Eighty pivot pins a year, four to a robot, hang a scrubbing deck on its lifting links. Each passes through two 4 mm fork plates with reamed 10 mm holes, whose inner faces lie 37 mm either side of the middle, and through two 10 mm polymer bushes between them, centred 30 mm either side. The forks are welded and powder-coated, so their width over the outside varies by up to about 1 mm; the pin goes in from one side, at two of the four pivots through a 20 mm access hole, must come out again for service, and takes up to 760 N across it in dirty water.

Polymer bushes want a smooth pin that won't rust, so I turn it from stainless 303, which machines freely. At 9.95 mm it slides into the 10 mm holes.

Each bush passes on 380 N about 9 mm from the middle of its fork plate. That is 3.4 N·m, or 35 MPa in the pin.

A 16 mm head, 3 mm thick, stops it on one side and still passes through the 20 mm access hole. An 8 mm groove on the other side takes a standard E-clip, which comes off for service. The groove is 1.05 mm wide.

It begins 1.3 mm beyond the nominal outer face of the fork. This end room takes up the variation in plates, welds and coating; without it, a wide fork would cover the groove. The shank is 87 mm long, which leaves 2.65 mm of pin behind the clip.

CAD program (FreeCAD, mm):

```python
"""Link pin."""

import FreeCAD as App
import Part
from FreeCAD import Vector

LEAD_IN = 0.5
THICK = 4
FORK_X = 37
PIN_D, PIN_HEAD, PIN_GROOVE, PIN_GROOVE_WIDTH = 9.95, 16, 8, 1.05  # DIN 6799 8
PIN_END_ROOM = 1.3  # between a welded, coated fork and its pin's clip


def spun(profile):
    """Revolves (radius, z) corners about Z."""
    points = [Vector(r, 0, z) for r, z in profile]
    face = Part.Face(Part.makePolygon(points + points[:1]))
    return face.revolve(Vector(0, 0, 0), Vector(0, 0, 1), 360)


def pin_profile(half):
    """A headed pin through a fork whose inner faces lie half from the middle."""
    span = half + THICK
    bottom, top = -span - 3, span + 5
    # (radius, z) along stepped diameters, with a lead-in chamfer on every exposed corner
    return [
        (0, bottom),
        (PIN_HEAD / 2 - LEAD_IN, bottom),
        (PIN_HEAD / 2, bottom + LEAD_IN),
        (PIN_HEAD / 2, -span - LEAD_IN),
        (PIN_HEAD / 2 - LEAD_IN, -span),
        (PIN_D / 2, -span),
        (PIN_D / 2, top - LEAD_IN),
        (PIN_D / 2 - LEAD_IN, top),
        (0, top),
    ]


def pin_groove(half):
    start = half + THICK + PIN_END_ROOM
    return start, start + PIN_GROOVE_WIDTH


half = FORK_X

pin = spun(pin_profile(half))
z0, z1 = pin_groove(half)
pin = pin.cut(spun([(PIN_GROOVE / 2, z0), (6, z0), (6, z1), (PIN_GROOVE / 2, z1)]))

result = pin
Part.show(result)
```
